A toy excavator's column is swung by a water cylinder pushing on an upright M3 crank screw, and this turning plate joins the two; 20,000 are needed a year. Taking the swing axis as datum and x along the arm, the crank screw stands at 24 mm radius, 216° round from x, and is clamped by a nut 5.5 mm across flats. The column's four tabs, 3.5 x 2.5 mm, pass through at x ±5, y ±13.75, two 2.2 mm tapping screws bite at y ±17.5, and an M3 screw is the axis. The cylinder pushes with up to 15 N, about 9 mm above the plate's middle.

Torque reaches 15 N x 24 mm = 0.36 N m, and the high push also tries to tip the screw, with about 15 x 9 = 135 N mm. The nut therefore needs wood all round it.

I keep a 44 mm round plate for the column and run its rim out, along straight tangents, into a lobe of 5 mm radius round the crank hole. That leaves 3.4 mm of wood beyond the 3.2 mm hole. A full disc that reached as far would be 58 mm across.

It is laser-cut from 2.5 mm plywood. The tab slots have 0.2 mm of play each way, and the tapping screws cut their thread in 1.8 mm pilot holes.

The model, in build123d:

```python
"""Slew disc. Its rim runs out into a lobe, which carries the crank screw."""

from math import acos, cos, degrees, radians, sin
from build123d import *

T = 2.5  # plywood, all wooden pieces
PLAY = 0.2  # of a tab across its slot, for the sheet's thickness scatters
SLOT = T + PLAY
RUN = 0.25  # side play of one link in the next
PIVOT_HOLE = 3.2  # an M3 screw runs in it
PILOT_HOLE = 1.8
DISC_D = 44
CRANK_R, CRANK_ANGLE = 24, 216  # from the way that the arm points
CRANK_LOBE_R = 5
PLINTH_SCREW_R = 17.5
COLUMN_TAB, COLUMN_TAB_PITCH = 3.5, 10  # two to each side of the column
CRADLE_IN = 7
BOOM_IN = CRADLE_IN + T + RUN
OUTER_IN = BOOM_IN + T + RUN  # from the middle to the inner face of each column side


def polar(radius, angle, centre=(0, 0)):
    return centre[0] + radius * cos(radians(angle)), centre[1] + radius * sin(radians(angle))


crank, flank = polar(CRANK_R, CRANK_ANGLE), degrees(acos((DISC_D / 2 - CRANK_LOBE_R) / CRANK_R))
with BuildPart() as disc:
    with BuildSketch():
        with BuildLine():
            rim = CenterArc((0, 0), DISC_D / 2, CRANK_ANGLE + flank, 360 - 2 * flank)
            lobe = CenterArc(crank, CRANK_LOBE_R, CRANK_ANGLE - flank, 2 * flank)
            Line(rim @ 1, lobe @ 0)
            Line(lobe @ 1, rim @ 0)
        make_face()
        with Locations((0, 0), crank):
            Circle(PIVOT_HOLE / 2, mode=Mode.SUBTRACT)
        with GridLocations(COLUMN_TAB_PITCH, 2 * OUTER_IN + T, 2, 2):
            Rectangle(COLUMN_TAB + PLAY, SLOT, mode=Mode.SUBTRACT)
        with GridLocations(0, 2 * PLINTH_SCREW_R, 1, 2):
            Circle(PILOT_HOLE / 2, mode=Mode.SUBTRACT)
    extrude(amount=T)

result = disc.part
```
